A drone stands on four spring legs of painted aluminium strip, 12 mm wide and 6 mm thick before paint. Each slopes down and outward at 57° to the ground and ends in a square-cut tip that would dig into turf and scratch floors. Design what goes on the tip.

- A landing puts 420 N straight up on it while the leg flexes and changes its angle.
- The ground contact lies 9 mm below a point on the leg's centreline, 2 mm short of its end.
- It must stay on when dragged sideways over grass, in rain, from −10 to +40 °C.
- It sits in the airstream, so keep it small.
- 160 a year.

Because the leg's angle changes as it flexes, the contact is a ball: it meets the ground the same way at any angle. A 9 mm radius gives the height asked for.

The strip enters a 12.2 × 6.2 mm socket, which leaves 0.1 mm of glue all round. It ends 2 mm past the ball's centre, with 7 mm of solid nylon below. Along the leg the landing presses 420 × sin 57° = 352 N on 72 mm², about 5 MPa, which PA12 bears easily.

A collar with walls of about 1.6 mm, thinning to 1.0 mm at the corners, runs 13 mm up the leg from the ball's centre. The glued length is 15 mm, and it resists the sideways drag. Those last 15 mm of the leg must be masked when it is painted: a coat would take up much of the 0.1 mm, and the glue would hold only as well as the paint. The part is sintered from black PA12, with no tool and no paint to scrape off.

CAD program (build123d, mm):

```python
"""Foot. About its ball; the leg enters from +z."""

from build123d import *

BOW_T = 6
LEG_TIP_W = 12
FOOT_R = 9
GLUE = 0.1


def brick(xs, ys, zs):
    (x0, x1), (y0, y1), (z0, z1) = sorted(xs), sorted(ys), sorted(zs)
    return Solid.make_box(x1 - x0, y1 - y0, z1 - z0, Plane((x0, y0, z0)))


def both(size):
    return -size / 2, size / 2


def cut(*solids):
    add(list(solids), mode=Mode.SUBTRACT)


with BuildPart() as foot:
    Sphere(FOOT_R)
    with BuildSketch():
        RectangleRounded(LEG_TIP_W + 3.4, BOW_T + 3.4, 3)
    extrude(amount=13)
    cut(brick(both(LEG_TIP_W + 2 * GLUE), both(BOW_T + 2 * GLUE), (-2, 20)))

result = foot.part
```
